- Covers a network socket in a robot's front shell; taken off by a technician now and then, with a common key.
- Datum: the robot's vertical centre axis and the floor. The shell has a low deck at 187 mm and a top at 251 mm. A conical wall joins them, 29.5° off vertical; it is centred 200 mm behind the axis, with 476 mm radius at the top. The top edge is rounded at 7 mm.
- Opening: 96 mm wide, from 262 to 312 mm ahead of the axis, corners of 10 mm radius. It takes in the wall and a strip of the top.
- A seat lies 3 mm below the outer surface all round. It offers M3 threads square to the wall, 36 mm each side and 230 mm up.
- The socket ends 6 mm below the outer surface.
- The robot's load plate lies over the hatch. Its underside is 257 mm up when lowered and 317 mm when raised.
- It should look like part of the shell. 300 a year.

The hatch has to continue a cone, a rounded edge and a flat top without a visible step. I take its outer face from the shell's own surface and make it 3 mm thick, so it fills the depth down to the seat and lies flush. The socket still has 3 mm of air.

Folding over the top edge also hooks it in place, so two M3 screws in the wall are enough. Their heads are countersunk by 1.7 mm, which leaves 1.3 mm of nylon beneath.

The outline is 0.6 mm smaller than the opening all round. That gap is even and forgives small errors in the shell. At the rear edge a rounded nick, 7 mm deep, takes a fingertip to lift the hatch once the screws are out. The load plate must be raised first: lowered, it leaves only 6 mm above the shell's top. Then a stop button is pressed, and stays in as long as hands are under the plate. It cuts the motors' power and the lift's brake holds the plate, while the network socket stays live; with the robot switched off it would be dead.

A mould for this doubly shaped piece would not pay at 300 a year. Printed PA12 needs none, and it is tough enough to be dropped.

The part in build123d (millimetres):

```python
"""Hatch. Lies on its frame from outside, hooked over the top edge; a nick at the back takes a fingertip."""

from functools import cache
from math import asin, cos, degrees, radians, sin, tan
from build123d import *

def polar(r, angle, centre=(0, 0)):
    return centre[0] + r * cos(radians(angle)), centre[1] + r * sin(radians(angle))


def corners(x, y, centre=(0, 0)):
    return [(centre[0] + i * x, centre[1] + j * y) for i, j in ((1, -1), (1, 1), (-1, 1), (-1, -1))]


def holes(face, spots, d, depth, **words):
    """Holes that enter a face; sink: the diameter of a 90 degree countersink."""
    return [dict(at=face.from_local_coords(p), along=-face.z_dir, d=d, depth=depth, **words) for p in spots]


def sunk(face, spots, m, depth):
    """Seats for ISO 10642 screws."""
    return holes(face, spots, CLEAR[m], depth, sink=2.24 * m)


CLEAR = {3: 3.4, 4: 4.5, 5: 5.5, 6: 6.6, 8: 9}
GROUND_GAP = 25
DECK_Z = 187
TOP_Z = 251
HALF_W, END_R, DRAFT, WALL, EDGE_R, SEAM = 298, 475, 1, 3, 7, 0.6
CORNER_ANGLE, CORNER_REACH = 25, 409
FACET_ANGLE, FACET_REACH, FACET_LEAN = 30, 424.5, 29
FRONT_CREASE_Z, REAR_CREASE_Z, BROW_Z, SHOULDER_Z = 116, 165, 169, 237
BROW_R, CROWN_R = 462, 449
SIDE = (0, HALF_W, GROUND_GAP, DRAFT)
FRONT_FACET, REAR_FACET = (-FACET_ANGLE, FACET_REACH, FRONT_CREASE_Z, FACET_LEAN), (FACET_ANGLE, FACET_REACH, REAR_CREASE_Z, FACET_LEAN)
NOSE_FLATS = [SIDE, (-CORNER_ANGLE, CORNER_REACH, GROUND_GAP, DRAFT), FRONT_FACET, (0, 295.5, BROW_Z + 1, 36)]
BACK_FLATS = [SIDE, (CORNER_ANGLE, CORNER_REACH, GROUND_GAP, DRAFT), REAR_FACET, (0, 294.3, SHOULDER_Z, 42), (-23, 349, DECK_Z, 15)]
STEP_CENTRE_Y, STEP_R, STEP_LEAN = 200, 476, 29.5
TRIM_R = 10  # corner radius of the shell's opening
HATCH_W, HATCH_Y = 96, (-312, -262)
HATCH_SCREW_AT = (36, 230)


def flat(azimuth, reach, z, lean):
    """A plane on the skin: x level, y up the slope, z outward."""
    return Plane((*polar(reach, azimuth), z), x_dir=(*polar(1, azimuth + 90), 0), z_dir=(*polar(cos(radians(lean)), azimuth), sin(radians(lean))))


def end_radius(z):
    return END_R - (z - GROUND_GAP) * tan(radians(DRAFT))


def on_step(x, z):
    """A place on the shell's conical wall."""
    r = STEP_R + (TOP_Z - z) * tan(radians(STEP_LEAN))
    return Plane(Pos(0, STEP_CENTRE_Y) * flat(degrees(asin(x / r)) - 90, r, z, STEP_LEAN).location)


HATCH_SCREWS = [on_step(s * HATCH_SCREW_AT[0], HATCH_SCREW_AT[1]) for s in (-1, 1)]


def drill(table):
    """Cuts a table of holes from the part being built."""
    tools = []
    for h in table:
        r, depth, sink = h["d"] / 2, h["depth"], h.get("sink", h["d"]) / 2
        line = [(0, 0.2), (sink, 0.2), *([(sink, 0), (r, r - sink)] if sink > r else []), (r, -depth)]
        if h.get("blind"):
            core, depth = r - h["pitch"] / 2, depth + 3 * h["pitch"]
            line += [(core, -h["depth"]), (core, -depth)]
            depth += core / tan(radians(59))
        section = Face(Wire.make_polygon([(x, 0, z) for x, z in [*line, (0, -depth)]]))
        tools.append(Plane(h["at"], z_dir=-h["along"]) * Solid.revolve(section, 360, Axis.Z))
    add(tools, mode=Mode.SUBTRACT)


def outline(points, radius=0):
    with BuildSketch() as sketch:
        turn = sum(a[0] * b[1] - a[1] * b[0] for a, b in zip(points, [*points[1:], points[0]]))
        Polygon(*(points if turn > 0 else points[::-1]), align=None)
        if radius:
            fillet(sketch.vertices(), radius)
    return sketch.sketch


def disc(d, z0, z1, spots=((0, 0),), mode=Mode.ADD, face=Plane.XY):
    with Locations(*[face.location * Pos(x, y, (z0 + z1) / 2) for x, y in spots]):
        Cylinder(d / 2, abs(z1 - z0), mode=mode)


def rounded(w, h, r, at=(0, 0)):
    return outline(corners(w / 2, h / 2, at), r)


def pad(sketch, z0, z1, mode=Mode.ADD, face=Plane.XY):
    extrude(face.offset(z0) * sketch, amount=z1 - z0, dir=face.z_dir, mode=mode)


def drum(rows, y=0, inset=EDGE_R):
    """A body of revolution, that far inside its (r, z) rows."""
    with BuildPart() as part:
        with BuildSketch(Plane.XZ):
            Polygon((-50, rows[0][1]), *rows, (-50, rows[-1][1]), align=None)
            if inset:
                offset(amount=-inset, kind=Kind.INTERSECTION)
            split(bisect_by=Plane.YZ)
        revolve(axis=Axis.Z)
    return Pos(0, y) * part.solid()


def faceted(core, flats, depth):
    """Cuts the flats on both sides of a core and grows it, with round edges, to that depth under the skin."""
    for azimuth, *rest in flats:
        for a in (azimuth, 180 - azimuth):
            core = core.split(flat(a, *rest).offset(-EDGE_R), Keep.BOTTOM)
    return core.split(Plane.XY, Keep.TOP).solid().offset_3d([], EDGE_R - depth).fix()


@cache
def skin(depth=0):
    """The body within the covers: a low nose, and a high back behind a conical step."""
    foot, step = (end_radius(-20), -20), [(STEP_R + (TOP_Z - z) * tan(radians(STEP_LEAN)), z) for z in (-30, TOP_Z + 10)]
    nose = drum([foot, (end_radius(FRONT_CREASE_Z), FRONT_CREASE_Z), (BROW_R, BROW_Z), (CROWN_R, DECK_Z)]).split(Plane.XZ.offset(100), Keep.TOP)
    back = drum([foot, (end_radius(REAR_CREASE_Z), REAR_CREASE_Z), (BROW_R, SHOULDER_Z), (CROWN_R, TOP_Z)]) & drum(step, STEP_CENTRE_Y)
    return (faceted(nose, NOSE_FLATS, depth) + faceted(back.solid(), BACK_FLATS, depth)).solid()


def hatch_outline(more=0):
    return rounded(HATCH_W + 2 * more, HATCH_Y[1] - HATCH_Y[0] + 2 * more, TRIM_R + more, (0, sum(HATCH_Y) / 2))


outer, inner = skin(), skin(WALL)
with BuildPart() as part:
    pad(hatch_outline(-SEAM), DECK_Z - 10, TOP_Z + 5)
    add(outer, mode=Mode.INTERSECT)
    add(inner, mode=Mode.SUBTRACT)
    disc(20, TOP_Z - WALL - 1, TOP_Z + 1, [(0, HATCH_Y[1] + 2)], Mode.SUBTRACT)
    drill([h for face in HATCH_SCREWS for h in sunk(face, [(0, 0)], 3, WALL + 0.5)])

result = part.part
```
